Closing the underside of a servo amplifier, this part sits between the rim of a 145 x 124 mm case with 5 mm corners and a sealing gasket, in dry indoor air; x runs along the 145 mm and y across, from the centre. Four M4 case screws pass at x = -62 and 22, y = ±54.5, and four M3 pillars end level with the rim at (-60, 7), (-60, 41), (60, 7) and (60, 24). Signal plugs come down within x = 26 to 55, y = 8 to 36, and power plugs within x = 35 to 57, y = -44 to -3.5. The gasket is open from x = -64 to 66 and y = -47 to 47. A 10 g battery in a glued clip hangs below at (8, 0); each robot has two amplifiers, so 2,000 are needed a year.

It carries little, but it has to stay flat on the gasket and hold the pillars when a plug is pulled. A plain sheet of 5052-H32, 1.5 mm thick, does that. I laser-cut it to the case's own outline and paint it. One of the power plugs carries 230 V mains, and paint all over would leave the sheet without a sure earth. So I mask an 8 mm circle round the pillar hole at (-60, 7), on the upper face, before painting. The brass pillar, 6.4 mm across its corners, bears there on bare metal and leads to the earthed case.

The plugs fall into two groups, so I cut two windows. One is 34 x 40 mm for the signals, the other 32 x 44 mm for power. A single opening would be simpler, but would lose the 6 mm strip between them that stiffens the sheet next to the pillar at (60, 7). Both windows stay inside the gasket's opening, so the seal is whole. Their 3 mm corners don't spare the leads, which can rub on the cut edges of the sheet, so both windows are deburred on both faces before painting.

Four 4.5 mm holes pass the case screws and four 3.4 mm holes take screws into the pillars. The middle stays solid, which leaves a flat place for the battery's clip.

The part in build123d (millimetres):

```python
"""Amp floor."""

from collections import defaultdict
from build123d import *

UP = (0, 0, 1)
CLEAR = {3: 3.4, 4: 4.5, 5: 5.5, 6: 6.6, 8: 9}


def row(count, pitch, middle=0):
    return [middle + pitch * (k - (count - 1) / 2) for k in range(count)]


AMP_L = 145
AMP_W = 124
AMP_R = 5
AMP_SCREW = 4
AMP_HOLES = [(x, y) for x in (-62, 22) for y in row(2, 109)]
FLOOR_T = 1.5
FLOOR_WINDOWS = [(22, 56, 4, 44), (32, 64, -46, -2)]  # for the plugs
PILLARS = [(-60, 7), (-60, 41), (60, 7), (60, 24)]  # the last is at y = 24, to clear the lamps in the case's end wall


def outline(corners, radius=0):
    """A face from its corners (u, v) or (u, v, radius)."""
    with BuildSketch() as face:
        turn = sum(a[0] * b[1] - a[1] * b[0] for a, b in zip(corners, corners[1:] + corners[:1]))
        Polygon(*[c[:2] for c in (corners if turn > 0 else corners[::-1])], align=None)
        rounds = defaultdict(list)
        for c in corners:
            rounds[c[2] if len(c) > 2 else radius].append((c[0], c[1], 0))
        for r, points in rounds.items():
            if r:
                fillet([face.vertices().sort_by_distance(p)[0] for p in points], r)
    return face.sketch


def frame(u0, u1, v0, v1, radius=0):
    return outline([(u0, v0), (u1, v0), (u1, v1), (u0, v1)], radius)


def facing(way, points):
    """Places whose z points out of a face."""
    return [Plane(p, z_dir=way).location for p in points]


def on_top(way, z, points):
    return facing(way, [(x, y, z) for x, y in points])


def amp_outline(inset=0):
    return frame(inset - AMP_L / 2, AMP_L / 2 - inset, inset - AMP_W / 2, AMP_W / 2 - inset, AMP_R)


def flat(face, t, holes=()):
    """A sheet with round holes (diameter, places)."""
    with BuildPart() as sheet:
        extrude(face, t)
        for d, places in holes:
            with Locations(*on_top(UP, t, places)):
                Hole(d / 2)
    return sheet.part


with BuildSketch() as face:
    add(amp_outline())
    for window in FLOOR_WINDOWS:
        add(frame(*window, 3), mode=Mode.SUBTRACT)

# painted, but for a bare circle of 8 mm round the hole at (-60, 7) on the upper face, where the pillar earths the sheet
result = flat(face.sketch, FLOOR_T, [(CLEAR[AMP_SCREW], AMP_HOLES), (CLEAR[3], PILLARS)])
```
